This member ties two neighbouring legs of a welded machine frame together near the floor.

- The legs are steel tubes, 63.5 mm wide across the machine and 76.2 mm deep along it. Their axes are 1560 mm apart along the machine.
- The member fits between the legs, flush with both their side faces. Its underside is 124 mm above the floor; drawer channels lie on its top, 174.8 mm above the floor.
- Castor plates join it beside one leg or both. Each castor stands 165 mm along from its leg's axis and 154 mm inboard of it. It carries 1.84 kN while the machine is rolled. A cross member shares this load, but count on this one alone.
- Thin brackets for side panels join its outer face.
- Quantity: 600 a year.

The interfaces leave a space 63.5 mm wide, 50.8 mm high and 1560 − 76.2 = 1483.8 mm long. Box tube of 63.5 x 50.8 mm is a stock section that fills it, so the piece is one length of S235 with two square saw cuts.

The wall is the remaining choice. Each castor's 1.84 kN acts 127 mm from a leg's face. With a castor at both ends, and the tube taken as simply resting there, that bends it with 1.84 × 127 = 234 N·m. With 3 mm walls and the tube's rounded corners the section modulus is 9,980 mm³, so the stress is 23 MPa.

Each castor also stands inboard and twists the beam, with up to 1.84 kN × 154 mm = 283 N·m. A closed tube takes that at 283,000 / (2 × 2,892 × 3) = 16 MPa, whereas an open channel of that wall would twist far more. Three millimetres is also comfortable to weld to the legs and brackets.

The part in build123d (millimetres):

```python
"""Bottom side beam, drawn about its own middle: y runs along the machine, z points up, and the floor lies 149.4 below the origin."""

import math
from functools import cache
from build123d import *

WALL, TUBE_CORNER = 3, 1.5  # of the frame's box tubes, and their outer radius in walls
LEG_W = 63.5
LEG_D = 76.2
LEG_YS = (180, 1740, 3300)
BOTTOM_H = 50.8
X = Vector(1, 0, 0)
Y = Vector(0, 1, 0)
Z = Vector(0, 0, 1)
CUT = Mode.SUBTRACT


def about(half, middle=0):
    return middle - half, middle + half


def outline(points):
    """A face through corners (u, v) or (u, v, radius)."""
    spots, corners, edges = [Vector(*p[:2]) for p in points], [], []
    for k, (spot, point) in enumerate(zip(spots, points)):
        back, ahead = (spots[k - 1] - spot).normalized(), (spots[(k + 1) % len(spots)] - spot).normalized()
        radius, half = point[2] if len(point) > 2 else 0, math.radians(back.get_angle(ahead)) / 2
        leg = radius / math.tan(half)
        corners.append((spot + back * leg, spot + (back + ahead).normalized() * (radius / math.sin(half) - radius) if radius else None, spot + ahead * leg))
    for (start, crown, end), following in zip(corners, corners[1:] + corners[:1]):
        if crown is not None:
            edges.append(Edge.make_three_point_arc(start, crown, end))
        if (following[0] - end).length > 1e-6:
            edges.append(Edge.make_line(end, following[0]))
    return Face(Wire(edges))


def oblong(us, vs, r=0):
    return outline([(us[0], vs[0], r), (us[1], vs[0], r), (us[1], vs[1], r), (us[0], vs[1], r)])


def pull(faces, axis, span, mode=Mode.ADD):
    """Extrudes a section, or a list of them, along x (drawn in y, z), y (in x, z) or z (in x, y)."""
    plane, way = {"x": (Plane.YZ.offset(span[0]), X), "y": (Plane.XZ.offset(-span[0]), Y), "z": (Plane.XY.offset(span[0]), Z)}[axis]
    extrude(Sketch(faces if isinstance(faces, list) else [faces]).moved(plane.location), amount=abs(span[1] - span[0]), dir=way * math.copysign(1, span[1] - span[0]), mode=mode)


def box_tube(w, h, wall, axis, span):
    pull(oblong(about(w / 2), about(h / 2), TUBE_CORNER * wall), axis, span)
    pull(oblong(about(w / 2 - wall), about(h / 2 - wall), (TUBE_CORNER - 1) * wall), axis, span, CUT)


@cache
def make_bottom_side_beam():
    with BuildPart() as beam:
        box_tube(LEG_W, BOTTOM_H, WALL, "y", about((LEG_YS[1] - LEG_YS[0] - LEG_D) / 2))
    return beam.part


result = make_bottom_side_beam()
```
